The game computer, a small board, needs a soft seat on the frame of a flying ball that gets dropped. The frame there is a flat ring, 79 to 85 mm from the ball's axis, with a 7 mm wide spoke running forward from it, flush on top.

The board is 50.8 × 22.9 mm, long side across the ball. Its middle is 6 mm left of the axis and 83 mm in front of it. Two rows of pins hang below, 20.3 mm apart, in plastic strips 2.5 mm wide; two sockets in the rear row are 4.5 mm wide. The pin tips are 7.5 mm under the board, and the front row passes over the spoke. Bare pins must not touch the frame.

A cable tie across the board draws it down. The loaded board weighs under 10 g, so the worst fall puts some 17 N on it. One per ball, 1,000 a year.

The pins and the foam's give set the height. At full length the pin tips hang 7.5 mm below the board and cross the spoke, so a pad 8 mm thick leaves only about 0.5 mm under them. In the worst fall soft foam doesn't keep that gap. The pad bears on some 200 mm² of ring and spoke, so 17 N press it with 0.085 N/mm². Soft polyethylene foam gives by a quarter or more under that, which is at least 2 mm, and the pins strike the spoke. The board's designer is therefore asked to cut off the five front pins over and next to the spoke, which carry no leads, flush with their strip. That leaves about 5.5 mm there, so the foam can give by two thirds before the strip touches the spoke. The cable tie must still be snug, not hard, or it uses up that room. The socket at the board's left end reaches 7 mm down, and with the board 83 mm in front of the axis its front corner hangs 0.8 mm over the ring's inner edge, with only 1 mm under it. Foam that gives by 2 mm lets it strike the ring, and its solder joints take the blow. The same designer is therefore asked to move the board 2 mm toward the ball's axis, to 81 mm in front of it, where that corner passes 1 mm inside the ring. The pad goes with the board, and there bears on some 190 mm², with 0.09 N/mm². Its shape stays the same, but only with both changes to the board does it keep pins and socket off the frame. Neither is made yet, and the pad isn't to be made before they are. The model draws the pad alone, without the board's pins or the pad's place on the frame. How far the foam gives in the worst fall is to be tested.

Foam suits a light board that needs cushioning, and a plain block can be die-cut from sheet. The strips leave nearly 18 mm between the rows. A width of 10 mm stays about 4 mm clear of each strip and nearly 3 mm clear of the sockets, yet still covers much of the 6 mm ring as it curves away. The 30 mm length supports the board on both sides of the tie. Corners have a 1.5 mm radius. Self-adhesive faces hold the pad to ring and board.

The model, in build123d:

```python
"""Game pad, drawn about its own middle, which lies under the board's middle, 81 mm in front of the ball's axis once the board has moved. X runs along the board, and z = 0 is the top of the ring."""

from build123d import *

GAME_PAD = (30, 10, 8)  # leaves 5.5 mm under the front strip, once its pins are cut off flush at the spoke
PAD_CORNER = 1.5
size = GAME_PAD

with BuildPart() as sheet:
    with BuildSketch():
        RectangleRounded(*size[:2], PAD_CORNER)
    extrude(amount=size[2])

result = sheet.part
```
